Seal the lid of a drone's motor mount against splashes. The lid also carries the motor, so it is screwed down metal on metal, on six raised lands. That leaves a fixed gap of 1.3 mm between lid and rim, and the seal must not hold the lid off its lands.

From the motor's axis, the rim runs from x = -84 to 52 and y = ±28 mm. The pocket inside it spans x = -81.5 to 49.5 at y = ±18.5, and widens to ±25.5 between x = -41 and 42.5.

The lands surround screws at x = 47.5, -49 and -69, y = ±23.5. They reach 2.5 mm inward from the screws' axes and run out to the mount's edges: the four rear ones are 5 mm wide, and the two at x = 47.5 fill the corners, 7 mm square. The lid comes off whenever a motor is changed. We use 2,000 a year.

The gap is fixed, so the seal has to be soft: solid rubber thick enough to seal would push the lid off its lands. I use closed-cell EPDM sponge, 2 mm thick. In the 1.3 mm gap it is squeezed by about a third, and closed cells don't soak up water.

It is one ring, cut from sheet on a steel-rule die. It follows the rim's outside and is notched round the six lands with 0.5 mm of clearance. The notches locate it, so it needs no holes, and the sealing line passes inside every screw.

The notches need that clearance because the die holds sponge only to about ±0.4 mm. With a close fit of 0.05 mm, an edge could lie up to 0.35 mm over a land, be trapped there and hold the lid off. With 0.5 mm, at least 0.1 mm stays free.

Between pocket and lands the rim is only 2.5 mm wide, and the clearance leaves the sponge 2 mm of it to seal on. I let the sponge overhang the pocket by 1 mm, which keeps it 3 mm wide at its narrowest, enough to handle without tearing.

CAD program (FreeCAD, mm):

```python
"""Lid gasket."""

import math
import FreeCAD as App
import Part
from FreeCAD import Vector

MOUNT_START, MOUNT_END = -84, 52
MOUNT_HALF = 28
LID_GASKET = 2
LAND_WIDTH = 5
POCKET_WALL = 2.5
POCKET_BOSS = 5
LID_SCREW_X = (47.5, -49)
LID_SCREW_Y = 23.5
HOOD_SCREW_X = -69
ESC_SCREW_X = (-44.5, 16.5)
ESC_BOSS_D = 7


def outline(points):
    """A face through corners (x, y, radius)."""
    arcs = []
    for i, (x, y, radius) in enumerate(points):
        corner = Vector(x, y, 0)
        back = (Vector(*points[i - 1][:2], 0) - corner).normalize()
        ahead = (Vector(*points[(i + 1) % len(points)][:2], 0) - corner).normalize()
        half = back.getAngle(ahead) / 2
        reach = radius / math.tan(half)
        middle = (back + ahead).normalize() * (radius / math.sin(half) - radius)
        arcs.append((corner + back * reach, corner + middle, corner + ahead * reach))
    edges = []
    for arc, following in zip(arcs, arcs[1:] + arcs[:1]):
        edges.append(Part.Arc(*arc).toShape())
        edges.append(Part.LineSegment(arc[2], following[0]).toShape())
    return Part.Face(Part.Wire(edges))


def rectangle(x0, x1, y0, y1, radius):
    return [(x, y, radius) for x, y in ((x0, y0), (x1, y0), (x1, y1), (x0, y1))]


def pad(shape, start, end):
    """Extrudes an outline between two heights."""
    face = outline(shape)
    face.translate(Vector(0, 0, start))
    return face.extrude(Vector(0, 0, end - start))


def lid_screws():
    return [(x, s * LID_SCREW_Y) for x in LID_SCREW_X for s in (1, -1)]


def hood_screws():
    return [(HOOD_SCREW_X, s * LID_SCREW_Y) for s in (1, -1)]


def lid_lands(clear=0.0):
    """Seen from above: a land round each screw of lid and hood, out to the mount's edges; the gasket passes inside them."""
    half, reach = LAND_WIDTH / 2 + clear, 2 * LAND_WIDTH
    return [rectangle(x - half, x + (reach if x > 0 else half), *sorted((y - math.copysign(half, y), y + math.copysign(reach, y))), half - 0.5)
            for x, y in lid_screws() + hood_screws()]


def mount_pocket():
    """Room for the speed controller, round the lid's screw bosses."""
    wide, narrow = MOUNT_HALF - POCKET_WALL, LID_SCREW_Y - POCKET_BOSS
    back, front = ESC_SCREW_X[0] + ESC_BOSS_D / 2, LID_SCREW_X[0] - POCKET_BOSS
    half = [(MOUNT_START + POCKET_WALL, narrow, 4.5), (back, narrow, 2), (back, wide, 4.5),
            (front, wide, 4.5), (front, narrow, 2), (MOUNT_END - POCKET_WALL, narrow, 4.5)]
    return [*[(x, -y, r) for x, y, r in half], *reversed(half)]


def lid_outline():
    return rectangle(MOUNT_START, MOUNT_END, -MOUNT_HALF, MOUNT_HALF, 2)


window = [(x + math.copysign(1, -x), y - math.copysign(1, y), r) for x, y, r in mount_pocket()]

sheet = pad(lid_outline(), 0, LID_GASKET)
for land in lid_lands(0.5):  # a steel-rule die holds sponge to about 0.4 mm
    sheet = sheet.cut(pad(land, 0, LID_GASKET))
sheet = sheet.cut(pad(window, 0, LID_GASKET))

result = sheet
Part.show(result)
```
